Holding a 6 g loudspeaker against the grille in a toy robot's backpack lid is this part's job, through a self-adhesive foam pad, 12 x 7 x 3 mm, that should be squeezed by a third. With heights taken from the lid's floor and positions from the speaker's axis, the speaker has a 28 mm frame up to 2.8 mm high, a 14 mm magnet up to 5 mm, and solder tags that start 9 mm below the axis and rise to 3.4 mm; two 4.8 mm bosses for 2.3 mm screws, driven from the speaker's side, stand 21.2 mm to each side with their faces at 9 mm. A soft battery cell begins at 15.8 mm, two 3 mm posts pass 15.3 mm to each side and 5.8 mm below the axis, and the yearly need is 100,000.

The speaker has no lugs of its own, so a bridge over its magnet presses it on the lid. At this volume it is moulded in ABS, stiff enough for a light speaker.

The bar is 2 mm thick and lies under the boss faces, from 7 to 9 mm. That leaves 2 mm between magnet and bar, so the 3 mm pad is squeezed by a third. The cell stays 6.8 mm away.

A cup, 14.4 mm inside and 3.6 mm deep, surrounds the magnet and keeps the speaker from sliding when the toy is dropped. Its rim ends 0.6 mm above the frame, and its 16.8 mm outside clears the solder tags by 0.6 mm.

The bar is 7 mm wide. That covers the bosses and screw heads and still passes the two posts with about 0.7 mm to spare. Bar and cup draw straight out of a plain two-part mould.

The model, in CadQuery:

```python
"""Speaker clamp. A bridge over the cell, with a cup for the magnet; its pad presses the speaker on the lid.

The origin is on the speaker's axis, in the bar's face toward the speaker, 7 mm above the lid's floor; Z points away from the lid."""

import math
import cadquery as cq

WALL = 2
RIB = 1.2
DRAFT = 1
CLEAR_D = 2.6
SPEAKER_SCREW_X = 21.2
SPEAKER_MAGNET_D = 14
CUP_DEPTH = 3.6


def slope(degrees):
    return math.tan(math.radians(degrees))


bar = (
    cq.Workplane("XY")
    .slot2D(2 * SPEAKER_SCREW_X + 7, 7)
    .extrude(WALL)
    .union(cq.Workplane("XY").circle(SPEAKER_MAGNET_D / 2 + 1.7).extrude(WALL))
    .faces(">Z")
    .workplane(origin=(0, 0, WALL))
    .pushPoints([(-SPEAKER_SCREW_X, 0), (SPEAKER_SCREW_X, 0)])
    .hole(CLEAR_D)
)

# The cup's wall, with draft on both sides and a lead-in at its mouth
bore_r = (SPEAKER_MAGNET_D + 0.4) / 2
cup = (
    cq.Workplane("XZ")
    .polyline([
        (bore_r + 0.3, -CUP_DEPTH),
        (bore_r + RIB, -CUP_DEPTH),
        (bore_r + RIB + CUP_DEPTH * slope(DRAFT), 0),
        (bore_r - 0.06, 0),
        (bore_r, -CUP_DEPTH + 0.3),
    ])
    .close()
    .revolve(360, (0, 0, 0), (0, 1, 0))
)

result = bar.union(cup)
```
